This short beam stands square off the side of a robot's 20 mm high frame rail. The robot hangs from its stand by four of them, so allow 50 N down on each, and 150 N sideways when a hand pushes an arm. Forty a year.

Distances run outward from the frame rail's side face:

- 12 mm: an M3 screw on each side, from the corner brackets.
- 47 mm: an M3 screw from below, which holds the foot of a motor plate. The foot covers 38 to 52 mm.
- 48.8 mm: a straight screwdriver must pass level across the beam at mid height, to reach a screw behind it. Its blade is under 6 mm.
- 69 mm: end of the belt drive underneath, which the beam should cover.

The M3 screws use sliding nuts for 6 mm slots. The stand's M5 screws come from above and need freedom along the beam. The top must be flush with the frame rail's.

Slots on four sides serve every fixing here, and the top one lets the stand's screws sit where the customer needs them. So it is a sawn length of 20 x 20 slotted profile, 6063-T6, anodised.

At 73 mm it covers the belt drive with 4 mm to spare.

The only machining is a 6 mm cross hole, 48.8 mm from the root, drilled in a jig. It lies on the centre line of the side slots, which are 6.2 mm wide. The drill therefore passes through open slot and cuts only the core, and the outer walls that carry the bending stay whole.

The hole's lower edge is 7 mm above the bottom face. The nut of the foot's screw reaches 5 mm up, so driver and nut don't meet.

CAD program (CadQuery, mm):

```python
"""Stub rail."""

import math
import cadquery as cq

RAIL, RAIL_CORNER, RAIL_BORE = 20, 1.5, 4.2
SLOT_MOUTH, SLOT, SLOT_LIP, SLOT_ROOM, SLOT_DEPTH, RAIL_WEB = 8.2, 6.2, 1.8, 11, 6.1, 1.5
STUB_RAIL = 73
DRIVER_HOLE = 6  # through each stub, in line with the inner screw of the next motor's strap
MOTOR_R = 73.8
STRAP_PITCH = 30
DRIVER_HOLE_AT = MOTOR_R - STRAP_PITCH / 2 - RAIL / 2


def rail_outline():
    """Corners of the profile's section."""
    half, floor = RAIL / 2, RAIL / 2 - SLOT_DEPTH
    web = RAIL_WEB / math.sqrt(2)
    flank = [(SLOT_MOUTH / 2, half), (SLOT / 2, half - (SLOT_MOUTH - SLOT) / 2), (SLOT / 2, half - SLOT_LIP),
             (SLOT_ROOM / 2, half - SLOT_LIP), (SLOT_ROOM / 2, SLOT_ROOM / 2 + web), (floor - web, floor)]
    side = [(half, half), *flank, *[(-x, y) for x, y in flank[::-1]]]
    return [(x * c - y * s, x * s + y * c) for c, s in ((1, 0), (0, 1), (-1, 0), (0, -1)) for x, y in side]


def rail(length):
    return (
        cq.Workplane("YZ")
        .circle(RAIL_BORE / 2)
        .polyline(rail_outline())
        .close()
        .extrude(length)
        .edges("|X and (>Y or <Y) and (>Z or <Z)")
        .fillet(RAIL_CORNER)
    )


driver_hole = (
    cq.Workplane("XZ")
    .center(DRIVER_HOLE_AT, 0)
    .circle(DRIVER_HOLE / 2)
    .extrude(RAIL / 2, both=True)
)

result = rail(STUB_RAIL).cut(driver_hole)
```
